A motor-driven nut closes the thumb of a prosthetic hand through this link, which joins a 2 mm pin in the nut to a 2.5 mm pin in the thumb's tip, 15 mm away. At the nut it lies in a slot 2.2 mm wide whose floor is 2.5 mm from the pin; at the tip it lies in the fork, 2.4 mm wide, of a strut that turns on the same pin, with 3.3 mm of room round the pin, and both hardened pins turn in it, the one at the tip by more than 30 degrees over the full travel. It carries about 300 N in mid-travel and 500 N, pull or push, when the thumb is wide open (470 N along the nut's screw, to which the link then leans 20 degrees); 200 are needed a year, and the joints are greased.

Both pins turn in the link under load and there is no room for bushes, so the link is its own bearing: phosphor bronze on hardened steel. It is laser cut from 2 mm sheet, which leaves 0.1 mm a side in the nut's slot and 0.2 mm in the fork, and the holes are reamed 0.03 mm over their pins.

The eye at the nut has a radius of 2.2 mm, to turn clear of the slot's floor. The other has 3 mm, which its room allows. Straight flanks join them, since a bow would add bending. The weakest section is beside the smaller hole: (4.4 - 2.03) x 2 = 4.7 mm², so a pull of 500 N makes 105 MPa. The pin's pressure is 500 / (2.03 x 2) = 123 MPa, high for a bearing, but it comes only at rest with the thumb open.

The part in CadQuery (millimetres):

```python
"""Thumb link. It shares its far pin with the strut, so that their forces, 300 N under 40 N at the pad, pass from metal to metal."""

import math
import cadquery as cq

LINK_L = 15
LINK_T = 2
LINK_EYE_R = 2.2
ROD_PIN = 2.5
SMALL_PIN = 2
RUN = 0.03
STRUT_EYE_R = 3


def polar(r, angle, about=(0, 0)):
    return about[0] + r * math.cos(math.radians(angle)), about[1] + r * math.sin(math.radians(angle))


normal = math.degrees(math.acos((LINK_EYE_R - STRUT_EYE_R) / LINK_L))
far = (LINK_L, 0)

link = (
    cq.Workplane("XY")
    .moveTo(*polar(LINK_EYE_R, -normal))
    .lineTo(*polar(STRUT_EYE_R, -normal, far))
    .threePointArc((LINK_L + STRUT_EYE_R, 0), polar(STRUT_EYE_R, normal, far))
    .lineTo(*polar(LINK_EYE_R, normal))
    .threePointArc((-LINK_EYE_R, 0), polar(LINK_EYE_R, -normal))
    .close()
    .extrude(LINK_T)
    .faces(">Z")
    .workplane(origin=(0, 0, 0))
    .pushPoints([(0, 0)])
    .hole(SMALL_PIN + RUN)
    .pushPoints([far])
    .hole(ROD_PIN + RUN)
)

result = link
```
